This plate closes a welded robot pedestal and carries the robot's cast base; below it stand four 127 mm square tubes with 6.35 mm walls, centred 286 mm from the slewing axis both ways. The base rests on four feet that cover 190 to 370 mm by 190 to 355 mm from the axis, with eight M20 bolts at (±243, ±315) and (±323, ±226) and two locating pins with 10 mm shanks at (278, 303) and (−278, −303), while a loop of cables hangs through the middle and reaches 210 mm from the axis. If the robot hits its slewing stop, 39 kN m act about the axis for a moment; 300 plates a year are needed, for dusty halls where people touch the edges.

The base needs four coplanar seats, and welding pulls any plate out of flat. So I cut the blank from 25.4 mm S235 by plasma, weld it to the tubes, and only then mill four seats 1.4 mm deep. Bolt and pin holes follow on the welded pedestal, so they are true to the seats.

The 24 mm left under each seat gives an M20 thread 1.2 diameters. At the stop each bolt passes about 12 kN (39 kN m over eight bolts at 0.401 m), which friction under a tight M20 can carry.

Four of the eight bolt holes stand at (±323, ±243), and not at the base's (±323, ±226). There they would span 216 to 236 mm from the axis, and the tubes' walls stand under them from 222.5 to 229 mm, so drill and tap would run into the wall and its weld. At ±243 they open inside the tubes, 4 mm clear of the wall. Before any plate is made, the base's designer must move its four holes, with the seats of their washers, outward by the same 17 mm, or four of the eight bolts miss their threads; its feet have the room.

The outline is 756 × 724 mm, 7 to 8 mm beyond the base's feet on each side. A 480 mm hole leaves the cables 30 mm. The corners are cut off by 32 mm, and all plasma-cut edges get a 2 mm chamfer on both faces for the sake of hands; where the seats run out over the edge, 0.6 mm of it is left. Four 9 mm tooling holes lie where the base covers them.

The part in CadQuery (millimetres):

```python
"""Pedestal top."""

import cadquery as cq

DOWEL_IN = {6: 10, 10: 15, 12: 14}
TOP_LONG, TOP_WIDE, TOP_THICK, TOP_CORNER, TOP_HOLE = 756, 724, 25.4, 32, 480
PLASMA_BREAK = 2  # the chamfer on plasma-cut edges that lie open to the hand
TOP_SKIM, TOP_SEAT_FROM, TOP_SEAT = 1.4, 162, 224  # the four seats for the base's feet are milled after welding
BASE_BOLTS = [(243, 315), (323, 243)]  # all open inside the tubes, 4 clear of their walls; the base's four at (323, 226) must still move to match
BASE_DOWELS = (278, 303)
LOCATOR_SHANK = 10

top_face = cq.Workplane("XY", origin=(0, 0, TOP_THICK))
seat_face = cq.Workplane("XY", origin=(0, 0, TOP_THICK - TOP_SKIM))
seat_pitch = 2 * TOP_SEAT_FROM + TOP_SEAT

# plate, with its plasma-cut edges chamfered on both faces
part = (
    cq.Workplane("XY")
    .box(TOP_LONG, TOP_WIDE, TOP_THICK, centered=(True, True, False))
    .edges("|Z")
    .chamfer(TOP_CORNER)
    .copyWorkplane(top_face)
    .pushPoints([(0, 0)])
    .hole(TOP_HOLE)
    .faces("<Z or >Z")
    .edges()
    .chamfer(PLASMA_BREAK)
)

# seats
part = (
    part.copyWorkplane(seat_face)
    .rarray(seat_pitch, seat_pitch, 2, 2)
    .rect(TOP_SEAT, TOP_SEAT)
    .cutBlind(TOP_SKIM)
)

# bolts; threads are plain
for x, y in BASE_BOLTS:
    part = part.copyWorkplane(seat_face).rarray(2 * x, 2 * y, 2, 2).hole(20)

# dowels
part = (
    part.copyWorkplane(seat_face)
    .pushPoints([BASE_DOWELS, (-BASE_DOWELS[0], -BASE_DOWELS[1])])
    .hole(LOCATOR_SHANK, DOWEL_IN[LOCATOR_SHANK] + 1)
)

# the base covers the tooling holes
part = part.copyWorkplane(top_face).rarray(2 * 125, 2 * 300, 2, 2).hole(9)

result = part
```
